This plate covers a motor crank outdoors and carries its front bearing and four switches. Datum: the operating arm's axis, x across, z up; depths run back from the outer face. Seen from behind, x runs to the right; left is meant from there too.

- Drive box: 256 wide, bottom at z = -280. M6 bolts enter both sides at depth 123, z = -175 and -240.
- Box lid: 262 wide; its rim reaches up to z = -274 and forward to depth 101.
- Tank belly: z = -150.
- Crank bearing: 14 mm bush at (0, -195), 1.3 kN.
- Rocking lever: M4 at (0, -222).
- A striker, 16 x 8, passes through on a 236 radius, ±28°.
- A link, 26 wide, comes from above at depth 20 to 26, its centre between x = -49 and -56.
- Switches, M3: (107.8, -183.0), (92.8, -202.4); (-88.1, -193.3), (-112.5, -192.1); (25.9, -206.1), (15.6, -183.9); (-25.9, -183.9), (-15.6, -206.1).
- Two 5 mm switch leads enter at the left: the lock switch's through the side, the gas switch's from above, close inside that side.
- 500 a year.

Bearing, lever and switches must keep their places to each other, so one face carries them all. I cut it by laser from 3 mm stainless 304 and fold it into a U with a roof.

The sides stand 257 mm apart inside, go over the box and reach 134 mm back to the bolts. At 256 mm they would have no play on the box, and paint of 0.08 mm on each of the four faces already takes 0.3 mm. The extra millimetre leaves 0.7 mm for the folds, and the bolts draw the sides in. Their lower rear corners are cut away. The roof, 50 mm deep, lies 2 mm under the tank and sheds rain. A notch 40 mm wide passes the link, which sweeps about 33 mm.

The striker's curved slot is 13 mm wide and runs to ±29°, which leaves 2.5 mm all round.

At 3 mm, the sheet takes six turns of an M3 thread, so the switches need no nuts. It is thin for the bearing, though: a collar welded on outside must lengthen that seat, and the 14 mm hole is reamed. An 8 mm hole in the left side takes the grommet of the lock switch's lead. The gas switch's lead passes the roof's end, which stops 16 mm short of the side.

CAD program (CadQuery, mm):

```python
"""Indicator plate. Its origin lies on the arm's axis, in the outer face; y points up (the brief's z) and z back (its depth).

Constants named _Y or _Z, or marked "y, z", are places on the whole switch, with y forward and z up; there this origin lies at y = 929, z = 335."""

from math import cos, radians, sin
import cadquery as cq

TANK_H = 300
AXIS_Z = 335
THROW = 28  # the arm's swing each way
DIAL_Y, DIAL_T, DIAL_DEPTH = 929, 3, 134
STRIKER_R = 236
STRIKER_D = 8
SHOE_R = 226
SWITCH_ANGLE = 27.5
SEESAW_AT = 222
DIAL_BOLTS = [(806, 95), (806, 160)]  # y, z
ROOF_DEPTH, ROOF_GAP = 50, 16  # the gas switch's lead passes the roof's end
DIAL_LEAD, LEAD_HOLE = (885, 112), 8  # y, z at which the lock switch's lead enters
MOTOR_Z = 140
DRIVE_R = 56
LINK_Y = 903
LINK_T = 6
LINK_W = 26
CAM_D = 24
CAM_LIFT = 1.7
JOURNAL_SEAT = 14
BUTTON = 2.5
BUTTON_PRESS = 1.7
SWITCH_HOLES = [(-11.1, -13.1), (11.1, -2.8)]
BOX_W = 256
BOX_PLAY = 1  # lets the painted sides slip over the box
BOX_Z = 55


def swung(u, v, angle):
    a = radians(angle)
    return u * cos(a) - v * sin(a), u * sin(a) + v * cos(a)


DRIVE_PIN = swung(-DRIVE_R, 0, THROW)
# x, y, angle
DIAL_SWITCHES = [*[(*swung(0, BUTTON - BUTTON_PRESS - SHOE_R, a), a + 180) for a in (SWITCH_ANGLE, -SWITCH_ANGLE)],
                 *[(s * (CAM_D / 2 - CAM_LIFT + BUTTON), MOTOR_Z - AXIS_Z, s * 90) for s in (1, -1)]]


def curved_slot(radius, half_angle, width):
    """A slot that hangs under the origin and curves about it."""
    inner, outer = radius - width / 2, radius + width / 2
    return (
        cq.Workplane("XY")
        .moveTo(*swung(0, -outer, -half_angle))
        .threePointArc((0, -outer), swung(0, -outer, half_angle))
        .threePointArc(swung(width / 2, -radius, half_angle), swung(0, -inner, half_angle))
        .threePointArc((0, -inner), swung(0, -inner, -half_angle))
        .threePointArc(swung(-width / 2, -radius, -half_angle), swung(0, -outer, -half_angle))
        .close()
    )


def switch_holes(place):
    x, y, angle = place
    return [(x + u, y + v) for u, v in (swung(*hole, angle) for hole in SWITCH_HOLES)]


top, low, t, bend = -TANK_H / 2 - 2, BOX_Z - AXIS_Z, DIAL_T, 4
inside = BOX_W + BOX_PLAY  # from side to side
standing = (True, False, False)

# a folded U, standing on its back
length = top - bend - t - low
channel = (
    cq.Workplane("XY", origin=(0, low, 0))
    .box(inside + 2 * t, length, DIAL_DEPTH, centered=standing)
    .edges("|Y and <Z").fillet(bend + t)
    .cut(
        cq.Workplane("XY", origin=(0, low, t))
        .box(inside, length, DIAL_DEPTH - t, centered=standing)
        .edges("|Y and <Z").fillet(bend)
    )
)

roof_w = inside - 2 * ROOF_GAP
roof = (
    cq.Workplane("XY", origin=(0, low, 0))
    .box(roof_w, top - low, ROOF_DEPTH, centered=standing)
    .edges("|X and >Y and <Z").fillet(bend + t)
    .cut(
        cq.Workplane("XY", origin=(0, low, t))
        .box(roof_w, top - t - low, ROOF_DEPTH - t, centered=standing)
        .edges("|X and >Y and <Z").fillet(bend)
    )
)

# passes the link
link_gap = (
    cq.Workplane("XZ", origin=((DRIVE_PIN[0] - DRIVE_R) / 2, top, ROOF_DEPTH))
    .rect(LINK_W + 14, 2 * (ROOF_DEPTH - DIAL_Y + LINK_Y + LINK_T + 3))
    .extrude(t)
    .edges("|Y").fillet(3)
)

# clears the lid
lid_gap = (
    cq.Workplane("XY", origin=(0, low, DIAL_DEPTH))
    .box(2 * BOX_W, 22, 80)
    .edges("|X").fillet(4)
)

bolts = (
    cq.Workplane("YZ")
    .pushPoints([(z - AXIS_Z, DIAL_Y - y) for y, z in DIAL_BOLTS])
    .circle(3.5)
    .extrude(BOX_W, both=True)
)

lead = (
    cq.Workplane("YZ")
    .center(DIAL_LEAD[1] - AXIS_Z, DIAL_Y - DIAL_LEAD[0])
    .circle(LEAD_HOLE / 2)
    .extrude(-BOX_W)
)

result = (
    channel.union(roof)
    .cut(link_gap)
    .cut(lid_gap)
    .cut(bolts)
    .cut(lead)
    .cut(curved_slot(STRIKER_R, THROW + 1, STRIKER_D + 5).extrude(DIAL_T, both=True))
    .copyWorkplane(cq.Workplane("XY", origin=(0, 0, DIAL_T)))
    .pushPoints([(0, MOTOR_Z - AXIS_Z)]).hole(JOURNAL_SEAT)
    .pushPoints([(0, -SEESAW_AT)]).hole(4)  # M4
    .pushPoints([hole for place in DIAL_SWITCHES for hole in switch_holes(place)]).hole(3)  # M3
)
```
